Nine M8 button-head screws fix the insulating arms of the change-over selector to its earthed metal hub. Their heads have sharp edges and stand in oil above live contacts, and the unit is tested at 85 kV AC and 200 kV impulse. We want a part under each head that screens it.

The screws point radially to the hub's axis. The head is 14 mm across and 4.4 mm high, and a hex key must still reach it from outside. The arm's outer face, on which the part sits, is a cylinder of 110 mm radius. The arm is 10 mm thick with 8.5 mm holes. The screw is 25 mm long and needs 12 mm of thread in the hub. The arm is resin, so mind the pressure on it. Oil reaches 90 °C.

Yearly need: 2,700.

A screen works only if it has the screw's own potential and no sharp edges towards the live side. So this is a metal cup, clamped under the head. It is round all over and is turned from 6061 bar.

The cup is 28 mm across and 12 mm high. Its floor is 3 mm thick: 25 - 10 - 3 leaves the 12 mm of thread asked for. The head ends 7.4 mm above the foot, 4.6 mm below the rim. The rim is rounded by 3 mm outside and about 1 mm inside, and takes the field in place of the head's edges. The 19 mm bore leaves 2.5 mm round the head and lets the key in straight.

The foot is flat and 22 mm across, while the arm is curved. It therefore bears first along an upright line, with 11² / 220 = 0.55 mm open at each side. The screw's torque on the resin has to be settled by test.

The model, in build123d:

```python
"""Bolt cap."""

from build123d import *

def outline(points):
    """A polygon; a third number rounds that corner."""
    with BuildSketch() as sketch:
        Polygon(*[p[:2] for p in points], align=None)
        for u, v, radius in [p for p in points if len(p) == 3]:
            fillet(sketch.vertices().sort_by_distance((u, v, 0))[0], radius)
    return sketch.sketch


def turned(points, mode=Mode.ADD, at=Pos()):
    """Revolves a section of (r, z) about the z axis of a place."""
    revolve(at * (Plane.XZ * outline(points)), Axis.Z.located(at), mode=mode)


d = 28
height = 12
bore = 19
foot = 22
hole = 9
floor = 3

r = d / 2
with BuildPart() as p:
    turned([(hole / 2, 0), (foot / 2, 0), (foot / 2, 1.2), (bore / 2 + 2.5, 1.5), (r, height * 0.4, height / 4), (r, height, (d - bore) / 3),
            (bore / 2, height, (d - bore) / 8), (bore / 2, floor), (hole / 2, floor)])

result = p.part
```
